Inside each track roller of a camera slider, two 608 ball bearings (8 × 22 × 7 mm) sit against a 2 mm rib that parts their outer rings. This part goes between their inner rings on the 8 mm axle, inside the rib's 19.5 mm hole. An M6 nut clamps the stack with up to 4 kN. The inner rings are 12.5 mm across, and nothing may touch the seals outside them. The same part also fills a 2 mm gap on two 8 mm worm shafts, between the worm's hub and a bearing with an equal inner ring. A slider holds 12 in rollers and 2 on worm shafts, so 840 are needed a year.

The thickness decides how the roller runs. If the part were thinner than the 2 mm rib, the nut would draw the inner rings together and load the balls sideways. It is therefore turned, parted off and ground on its faces to 2 mm.

The outside is 11.5 mm, which keeps it 0.5 mm inside the inner ring's edge all round and clear of the seals. The 8.1 mm bore slides over the axle. That leaves 52 mm² of face, so 4 kN presses with 77 MPa, which stainless 303 bears. The steel machines freely and needs no plating that would change the thickness.

The model, in build123d:

```python
"""Roller spacer."""

from build123d import *

ROLLER_RIB = 2
AXLE_D = 8


def outline(*points, mode=Mode.ADD):
    """Sketches a polygon; a third number rounds that corner."""
    face = Face(Wire.make_polygon([p[:2] for p in points]))
    for x, y, radius in (p for p in points if len(p) == 3):
        face = face.fillet_2d(radius, [face.vertices().sort_by_distance((x, y, 0))[0]])
    add(face if face.normal_at().Z > 0 else -face, mode=mode)


def turned(*points, mode=Mode.ADD):
    """Revolves corners (diameter, z) about z; a third number chamfers that corner."""
    plain, rim = [Vector(p[0] / 2, p[1]) for p in points], []
    for k, (point, here) in enumerate(zip(points, plain)):
        near = (plain[k - 1], plain[(k + 1) % len(plain)])
        rim += [here + (n - here).normalized() * point[2] for n in near] if len(point) == 3 else [here]
    with BuildSketch(Plane.XZ) as section:
        outline(*[(p.X, p.Y) for p in rim])
    revolve(section.sketch, Axis.Z, mode=mode)


hole = AXLE_D + 0.1
d = 11.5
length = ROLLER_RIB

with BuildPart() as sleeve:
    turned((hole, 0), (d, 0), (d, length), (hole, length))

result = sleeve.part
```
